A 67 kg indoor robot has a driven hub wheel on each side that must follow sills. This part is the arm between wheel and chassis; 400 are needed a year.
- Pivot: a 12 mm sleeve between fork legs 34.5 mm apart. Two flanged bushes run on it, 14 mm outside, 12 long, with 1 mm flanges.
- Axle: 95 mm behind the pivot and 22 above it, 16 mm round with two level flats 14 apart. It must not turn under 15 N m.
- A steel clamp plate, 32 x 50 mm, presses on the axle. Its four M5 screws, 20 mm apart across and 36 along, reach 8 mm below it.
- A second sleeve, 30 mm behind the pivot and level with it, carries 19 mm rubber rings. They end the swing at about 10.5 degrees each way.
- Wheel load: up to 330 N, 54 mm outboard of the fork's middle.
- A floor cover lies 38 mm below the pivot.

Bush seat and axle slot must lie true to each other, so I mill both from 6061-T6 flat bar. A casting would need the same cuts. The width of 32 mm leaves room for two flanges and 0.5 mm of play in the fork.

The slot is 16.1 mm wide and 13.8 deep, so the axle stands 0.2 mm proud and the clamp bears on its flat, not on the arm. The 15 N m press on half of each flat, 2.6 mm off centre: 15,000 / 5.2 = 2.9 kN, at most 47 MPa, which the alloy bears easily.

The rings work in a 30 mm hole. Their 5.5 mm of room at a 30 mm radius gives the 10.5 degrees. The hole leaves 6 mm of metal above and below. There 330 N at 65 mm makes 21 N m, or about 4 MPa, and the twist adds less than 10.

The M5 threads are 12 mm deep. A 1 mm chamfer at the bush seat clears the bend of the flange.

The part in build123d (millimetres):

```python
"""Wheel carrier. A trailing arm; the axle lies along x in the slot."""

from build123d import *

WHEEL_D = 170
AXLE_Z, AXLE_D, AXLE_FLATS = WHEEL_D / 2, 16, 14
CARRIER_W = 32
SWING_Y = 95
SWING_Z = 63
PINCH = 0.2
CARRIER_Z1 = AXLE_Z + AXLE_FLATS / 2 - PINCH
CLAMP_L = 50
CLAMP_HOLES = (20, 36)
BUSH_OD = 14
BUSH_FLANGE = 1
BUFFER_HOLE = 30
BUFFER_REACH = 30
DOWN = (Align.CENTER, Align.CENTER, Align.MAX)
SIDES = (-1, 1)


def grid(dx, dy, about=(0, 0)):
    """The corners of a rectangle."""
    return [(about[0] + a * dx / 2, about[1] + b * dy / 2) for a in SIDES for b in SIDES]


def rods(d, points, z0, z1, mode=Mode.ADD, plane=Plane.XY):
    """A pattern of round bosses in the piece that is being built."""
    add([Solid.make_cylinder(d / 2, z1 - z0, Plane(plane.from_local_coords((*p, z0)), plane.x_dir, plane.z_dir)) for p in points], mode=mode)


def holes(d, points, z0=-1, z1=1999, plane=Plane.XY):
    rods(d, points, z0, z1, Mode.SUBTRACT, plane)


def level(edges, z):
    return [e for e in edges if all(abs((e @ t).Z - z) < 1e-3 for t in (0, 0.5, 1))]


FORK_HOLES = [(0, 0), (-BUFFER_REACH, 0)]  # y and z from the pivot
CHAMFER = 0.5
AXLE_SLOT, CLAMP_TAP_DEEP, CARRIER_TOP = AXLE_D + 0.1, 12, CARRIER_Z1 - SWING_Z


def carrier_outline():
    """Seen from the side, with the pivot at the origin."""
    tail, head, waist = -SWING_Y - CLAMP_L / 2 - 1, CLAMP_L / 2 + 1 - SWING_Y, BUFFER_HOLE / 2 + 6
    corners = [((tail, CARRIER_TOP), 3), ((tail, 4), 6), ((-BUFFER_REACH - 15, -waist), 20), ((4 - BUFFER_REACH, -waist), 20), ((13, -11), 10),
               ((13, 11), 10), ((4 - BUFFER_REACH, waist), 20), ((head + 11, waist), 10), ((head, CARRIER_TOP), 3)]
    with BuildSketch() as outline:
        Polygon(*[corner for corner, _ in corners], align=None)
        for corner, radius in corners:
            fillet(outline.vertices().sort_by_distance((*corner, 0))[0], radius)
    return outline.sketch


with BuildPart() as carrier:
    extrude(Plane.YZ * carrier_outline(), amount=CARRIER_W / 2, both=True)
    for d, point in zip((BUSH_OD, BUFFER_HOLE), FORK_HOLES):
        holes(d, [point], -CARRIER_W, CARRIER_W, Plane.YZ)
    chamfer(carrier.edges().filter_by(GeomType.CIRCLE).filter_by(lambda e: abs(e.radius - BUSH_OD / 2) < 0.01), BUSH_FLANGE)  # clears the bend of the flange
    with Locations((0, -SWING_Y, CARRIER_TOP)):
        Box(CARRIER_W, AXLE_SLOT, AXLE_FLATS - PINCH, align=DOWN, mode=Mode.SUBTRACT)
    chamfer([e for e in level(carrier.edges(), CARRIER_TOP) if abs(abs((e @ 0.5).Y + SWING_Y) - AXLE_SLOT / 2) < 0.01], CHAMFER)
    for d, deep in ((5, CLAMP_TAP_DEEP), (4.2, CLAMP_TAP_DEEP + 3)):
        holes(d, grid(*CLAMP_HOLES, (0, -SWING_Y)), CARRIER_TOP - deep, CARRIER_TOP)

result = carrier.part
```
